We need 60,000 a year of the last gear in the wheel drive of a robot vacuum cleaner, which turns the wheel's 5.97 mm steel axle with 0.1 N m in normal running and 0.39 N m at the motor's current limit. An acetal pinion drives it at a centre distance of 16.2 mm: 12 teeth, module 0.6, 20 degrees, profile shift +0.3. Measured along the axle from the face of its inner bush, the pinion's teeth lie from 4.1 to 8.7 mm, a 22.4 mm wheel on the same pinion turns from 0.5 to 4.1, the axle is knurled from 3.5 to 8.3, and the outer bush begins at 9.2; the gear must also keep the axle in place endwise, and the reduction here is 3.5:1.

A ratio of 3.5 on a 12-tooth pinion gives 42 teeth. A profile shift of -0.3 balances the pinion's and keeps the centre distance. PA6 runs against the acetal pinion as an unlike plastic, and moulding forms teeth and hub together.

The teeth are 4 mm wide. At the current limit they carry 0.39 / 0.0126 = 31 N, which is about 34 MPa at the root: fine for a short stall, and a quarter of that in normal running. Recesses of 0.9 mm on both sides leave a 2.2 mm web, so that the middle doesn't sink.

The hub spans the gap between the bushes with 0.15 mm at each end, and so places the axle. It is 9.2 mm across, because the neighbouring wheel comes within 5 mm of the axle's centre; 0.4 mm remains. The bore is 5.92 mm over the knurl, for a press fit, and opens to 6.5 mm and more before it, which guides the axle in.

The part in CadQuery (millimetres):

```python
"""Axle gear. z runs along the axle toward the outer bush; the face of the inner bush lies at z = 2."""

import math
import cadquery as cq

DRAFT = 0.6
MODULE, SHIFT, BACKLASH = 0.6, 0.3, 0.1
WHEEL_TRAIN = (24, 30, 36, 42)
AXLE_D = 5.97
AXLE_KNURL = (5.5, 10.3)


def polar(r, degrees):
    return r * math.cos(math.radians(degrees)), r * math.sin(math.radians(degrees))


def turned(profile):
    """A profile of (r, z) revolved about the z axis."""
    return cq.Workplane("XZ").polyline(profile).close().revolve(360, (0, 0, 0), (0, 1, 0))


def spur(teeth, z, face):
    """Involute teeth, pressure angle 20 degrees; wheels are shifted in. A tooth points along +x."""
    shift, pressure = -SHIFT, math.radians(20)
    pitch = MODULE * teeth / 2
    base, root, tip = pitch * math.cos(pressure), pitch + MODULE * (shift - 1.25), pitch + MODULE * (shift + 0.95)
    thick = MODULE * (math.pi / 2 + 2 * shift * math.tan(pressure)) - BACKLASH / 2

    def half(r):
        roll = math.acos(min(base / r, 1))
        return math.degrees(thick / 2 / pitch + math.tan(pressure) - pressure - math.tan(roll) + roll)

    middle = (base + tip) / 2
    outline = cq.Workplane("XY", origin=(0, 0, z)).moveTo(*polar(root, -half(base)))
    for a in (360 * k / teeth for k in range(teeth)):
        outline = (
            outline.lineTo(*polar(base, a - half(base)))
            .threePointArc(polar(middle, a - half(middle)), polar(tip, a - half(tip)))
            .lineTo(*polar(tip, a + half(tip)))
            .threePointArc(polar(middle, a + half(middle)), polar(base, a + half(base)))
            .lineTo(*polar(root, a + half(base)))
            .lineTo(*polar(root, a + 360 / teeth - half(base)))
        )
    return outline.close().extrude(face)


def webbed_wheel(teeth, z, face, hub):
    """A toothed wheel, thinned to a web from both sides."""
    inner = MODULE * teeth / 2 - 2.4
    wheel = spur(teeth, z, face)
    for z0, z1 in ((z, z + 0.9), (z + face, z + face - 0.9)):
        wheel = wheel.cut(turned([(hub, z0), (inner, z0), (inner - 0.2, z1), (hub + 0.2, z1)]))
    return wheel


# The hub narrows toward the inner bush
hub_r = 9.2 / 2
hub_end_r = hub_r - (6.7 - 2.15) * math.tan(math.radians(DRAFT))
hub = turned([(0, 2.15), (hub_end_r, 2.15), (hub_r, 6.7), (hub_r, 11.05), (0, 11.05)])

# The bore grips the knurl and widens toward the inner bush
grip_r = (AXLE_D - 0.05) / 2
clear_r = (AXLE_D + 0.5) / 2
mouth_r = clear_r + AXLE_KNURL[0] * math.tan(math.radians(2))
bore = turned([
    (0, 0), (mouth_r, 0), (clear_r, AXLE_KNURL[0]),
    (grip_r, AXLE_KNURL[0]), (grip_r, 12), (0, 12),
])

gear = webbed_wheel(WHEEL_TRAIN[3], 6.7, 4, 5).union(hub).cut(bore)

result = gear
```
